A scrubber's brush deck needs an upright edge on each side, from which a rubber skirt hangs and slides. Angles are from straight ahead about the brush axis, outward positive.
- It stands under the edge of a steel deck plate, underside 86 mm above the floor, and is welded to it.
- The outer face has a radius of 173 from -33 to 123 degrees. A 4 mm straight and a reverse bend of 80 radius through 33 degrees lead into a straight tail 51 long.
- The skirt hangs on shoulder screws of 6 mm at -15, 38 and 89 degrees and at the tail's middle. At 89 degrees there are two, 11 apart in height.
- All screws slide 11 mm up and down together.
- The brush body's top is 42 above the floor.
- Light knocks, constant spray.
- One per side, 600 a year in all.

The skirt has to slide 11 mm on 6 mm shoulders, so each screw gets an upright slot 17 high and 7 wide. At 89 degrees the two slots run into one, 28 high. That sets the rim's height: 34 mm leaves 3 of steel above and below it. The lower edge then stands 52 above the floor, 10 over the brush body.

It is a strip of 2 mm S235 about 570 long. The slots are laser cut while it is flat. Between rolls it would then kink at the long slot, where only 6 of its 34 mm are left, so it is bent round formers, one way for the brush and the other way for the tail. At 600 a year that needs no press tool. It is coated together with the deck.

I keep the slots symmetric about mid-height. Turned upside down, the same bent strip becomes the rim of the other side, so there is one part and one bending set-up.

The part in FreeCAD (millimetres):

```python
"""Deck rim, drawn for the right side. x points aft, y to the right, z up.
The brush axis is at x = -100, y = 163; z = 0 is the rim's middle height, 69 above the floor."""

import FreeCAD as App
import Part
from FreeCAD import Vector
from math import cos, radians, sin

SIDES = (-1, 1)  # lower, upper screw of the pair
UP = Vector(0, 0, 1)
BRUSH_X = -100
BRUSH_Y = 163
DECK_R = 173
RIM_H = 34
RIM_T = 2
SKIRT_FLOAT = 11
SKIRT_PIN_D = 6
RIM_START, RIM_END, RIM_RETURN_R, RIM_TAIL, RIM_SCREWS, RIM_PAIR = 33, 33, 80, 51, (-15, 38, 89), 11  # screws: degrees from straight ahead


def polar(radius, angle):
    return Vector(radius * cos(radians(angle)), radius * sin(radians(angle)), 0)


def arc(centre, radius, start, end):
    points = [centre + polar(radius, angle) for angle in (start, (start + end) / 2, end)]
    return Part.Arc(*points).toShape()


def walk(offset=0):
    """The edges of the rim's run of straights and arcs, moved to their left by offset."""
    brush = Vector(BRUSH_X, BRUSH_Y, 0)
    way = polar(4, -RIM_END)
    turn = 90 - RIM_END
    centre = brush + polar(DECK_R + RIM_RETURN_R, turn) + way
    first = brush + polar(DECK_R + offset, turn)
    last = centre + Vector(0, offset - RIM_RETURN_R, 0)
    return [
        arc(brush, DECK_R + offset, 180 + RIM_START, turn),
        Part.makeLine(first, first + way),
        arc(centre, RIM_RETURN_R - offset, 180 + turn, 270),
        Part.makeLine(last, last + Vector(RIM_TAIL, 0, 0)),
    ]


def ribbon(right, left):
    """The face between two offsets of the path."""
    a, b = walk(right), walk(left)
    tail_end = Part.makeLine(a[-1].Vertexes[-1].Point, b[-1].Vertexes[-1].Point)
    start_end = Part.makeLine(b[0].Vertexes[0].Point, a[0].Vertexes[0].Point)
    return Part.Face(Part.Wire([*a, tail_end, *reversed(b), start_end]))


def spot(angle, z):
    """A place on the round of the rim: x points outwards."""
    point = Vector(BRUSH_X, BRUSH_Y, z) + polar(DECK_R, 180 - angle)
    return App.Placement(point, App.Rotation(UP, 180 - angle))


def rim_screws():
    """On the right rim, about its middle height; the outermost place has two screws."""
    pair_of = [spot(RIM_SCREWS[-1], end * RIM_PAIR / 2) for end in SIDES]
    tail = App.Placement(walk()[3].CenterOfMass, App.Rotation(UP, 90))
    return [spot(angle, 0) for angle in RIM_SCREWS[:-1]] + pair_of + [tail]


# upright slot, cut along x
slot_r = (SKIRT_PIN_D + 1) / 2
slot_z = (SKIRT_FLOAT + SKIRT_PIN_D) / 2 - slot_r
x = -2 * RIM_T
slot = Part.Face(Part.Wire([
    Part.makeLine(Vector(x, slot_r, -slot_z), Vector(x, slot_r, slot_z)),
    Part.Arc(Vector(x, slot_r, slot_z), Vector(x, 0, slot_z + slot_r), Vector(x, -slot_r, slot_z)).toShape(),
    Part.makeLine(Vector(x, -slot_r, slot_z), Vector(x, -slot_r, -slot_z)),
    Part.Arc(Vector(x, -slot_r, -slot_z), Vector(x, 0, -slot_z - slot_r), Vector(x, slot_r, -slot_z)).toShape(),
])).extrude(Vector(4 * RIM_T, 0, 0))

result = ribbon(-RIM_T, 0).translated(Vector(0, 0, -RIM_H / 2)).extrude(Vector(0, 0, RIM_H))
for place in rim_screws():
    result = result.cut(slot.transformed(place.toMatrix()))

Part.show(result)
```
